- Ornament for the crown of a traditional mahogany-red display cabinet, seen from 1 to 2 m, with old-brass fittings near it.
- Sits on an upright, flat wooden field, 9 mm thick, under an arched moulding.
- The moulding's lower edge is an arc of 50 mm radius. From the arc's centre the field goes 7 mm down.
- It must sit straight and stay on when dusted.
- No other load; dry rooms.
- Quantity: 5,000 a year.

A fan suits an arch, so I draw a scallop shell with nine ribs, 66 mm wide and 30 mm high. The rib tips follow a curve about 35 mm from the arch's centre, which leaves an even band of some 15 mm below the moulding.

Relief like this, 5,000 times a year, is work for zinc die casting, then plating and darkening to old brass. The ground is 1.2 mm thick and the ribs rise to about 3.2 mm at their tips. They narrow as they rise, so the die opens straight off the front, and the darkening stays in the seams.

Two pegs on the flat back, 3 mm thick, 5 mm long and 32 mm apart, are glued into the wood. Two of them stop the shell from turning, and they end inside the 9 mm field. They taper slightly to leave the die.

CAD program (CadQuery, mm):

```python
"""Shell. The origin lies on its flat back, 21 mm straight above the centre of the moulding's arc; y is up, z out of the field."""

import cadquery as cq

SHELL_T = 1.2
SHELL_RIB = 2
SHELL_FOOT = -15.5
SEAMS = [((0.7, -14.3), (2, 0), (5, 12)), ((2.1, -13.9), (7, 0), (13.5, 8.5)), ((3.4, -13.1), (11, -3), (21.5, 2.5)),
         ((4.5, -12.3), (15, -6.5), (28.5, -4)), ((5, -13.3), (17, -13.2), (28.5, -13))]
TIPS = [(0, 14.5), (10.5, 12), (19, 7.2), (26, 1), (33, -8.5)]
PEG_D, PEG_L, PEG_X, PEG_Y = 3, 5, 16, -3


def rib_outline(left, right, tip, inset, lift):
    """A rib's outline, drawn in by a share of its width and lifted more at the tip than at the root."""
    left, right, tip = [cq.Vector(p) for p in left], [cq.Vector(p) for p in right], cq.Vector(tip)
    a = [p + (q - p) * inset for p, q in zip(left, right)]
    b = [q + (p - q) * inset for p, q in zip(left, right)]
    root, end = (a[0] + b[0]) * 0.5, (a[2] + b[2]) * 0.5
    tip, run = tip + (end - tip) * (2 * inset), end - root
    points = []
    for p in (*a, *b, tip):
        share = (p - root).dot(run) / run.dot(run)
        points.append(p - run.normalized() * (2 * inset * share)
                      + cq.Vector(0, 0, SHELL_T + lift * (0.3 + 0.7 * share)))
    a0, a1, a2, b0, b1, b2, tip = points
    return cq.Wire.assembleEdges([cq.Edge.makeThreePointArc(a0, a1, a2), cq.Edge.makeThreePointArc(a2, tip, b2),
                                  cq.Edge.makeThreePointArc(b2, b1, b0), cq.Edge.makeLine(b0, a0)])


seams = [[(-x, y) for x, y in seam] for seam in SEAMS[::-1]] + SEAMS
tips = [(-x, y) for x, y in TIPS[:0:-1]] + TIPS

outline = cq.Workplane("XY").moveTo(*seams[0][0]).threePointArc(seams[0][1], seams[0][2])
for right, tip in zip(seams[1:], tips):
    outline = outline.threePointArc(tip, right[2])
part = (
    outline.threePointArc(seams[-1][1], seams[-1][0])
    .threePointArc((0, SHELL_FOOT), seams[0][0])
    .close()
    .extrude(SHELL_T)
)

for left, right, tip in zip(seams, seams[1:], tips):
    rib = cq.Solid.makeLoft([rib_outline(left, right, tip, inset, SHELL_RIB * lift)
                             for inset, lift in ((0.03, 0), (0.16, 0.7), (0.38, 1))])
    part = part.union(cq.Workplane(obj=rib))

peg = cq.Solid.makeCone(PEG_D / 2, PEG_D / 2 - 0.1, PEG_L, dir=cq.Vector(0, 0, -1))
for x in (-PEG_X, PEG_X):
    part = part.union(cq.Workplane(obj=peg).translate((x, PEG_Y, 0)))

result = part
```
